Sheet trays lie between the lower rails of an instrument frame and hold its transformer and cables. Small supports on the rails' sides carry them; this is that support.

Positions are from the rail's side face and its top.
- Rails: steel tubes 63.5 mm high, their edges rounded to as much as 9.5 mm
- Tray: 1.9 mm sheet, its top level with the rail's top
- Tray fixing: two M5 screws from above, 49 mm from the rail's face and 35 mm apart along the rail
- Tray edge 4.1 to 6.4 mm from the rail's face
- Load: at worst the whole transformer, 10.5 kg, on one support
- Nothing below the rail's underside
- Trays come off for service while the frame stands on the floor, 105 mm below the rails
- 16 in each frame, 640 a year

A flat tab would be the simplest support, but its top must lie 1.9 mm below the rail's top. There the rail's edge is still rounded, so a 4.76 mm tab would meet hardly any flat to weld to. An angle solves this: its 38.1 mm leg hangs down the rail's side, and some 30 mm of it lies on the flat.

The other leg reaches out 63.5 mm, which leaves 14.5 mm beyond the screws. The cleat is 60 mm long, so the two screws, 35 mm apart, have 12.5 mm to each end.

It is sawn from 63.5 x 38.1 x 4.76 mm steel angle. With 103 N at the screws, bending at the rail is 103 x 49 / (60 x 4.76²/6) = 22 MPa.

The M5 holes are tapped in the cleat itself, nearly six turns, because a nut under the tray would be hard to reach. The cleat is welded on and coated with the stand.

The part in FreeCAD (millimetres):

```python
"""Tray cleat: x from the rail's side face, z from the cleat's top, which lies 1.9 below the rail's top."""

import FreeCAD as App
import Part
from FreeCAD import Vector

CLEAT_W, CLEAT_H, CLEAT_T, CLEAT_L = 63.5, 38.1, 4.76, 60
CLEAT_HOLE = 49
CLEAT_PITCH = 35
SIDES = (-1, 1)


def drill(shape, places, d, depth):
    holes = [Part.makeCylinder(d / 2, depth, place, Vector(0, 0, -1)) for place in places]
    return shape.cut(holes)


def outline(*corners):
    """A face through corners (x, z), at the low y end of the cleat."""
    points = [Vector(x, -CLEAT_L / 2, z) for x, z in corners]
    return Part.Face(Part.makePolygon(points + points[:1]))


section = outline((0, 0), (CLEAT_W, 0), (CLEAT_W, -CLEAT_T), (CLEAT_T, -CLEAT_T), (CLEAT_T, -CLEAT_H), (0, -CLEAT_H))
cleat = section.extrude(Vector(0, CLEAT_L, 0))
cleat = drill(cleat, [Vector(CLEAT_HOLE, s * CLEAT_PITCH / 2, 0) for s in SIDES], 5, CLEAT_T)

result = cleat
Part.show(result)
```
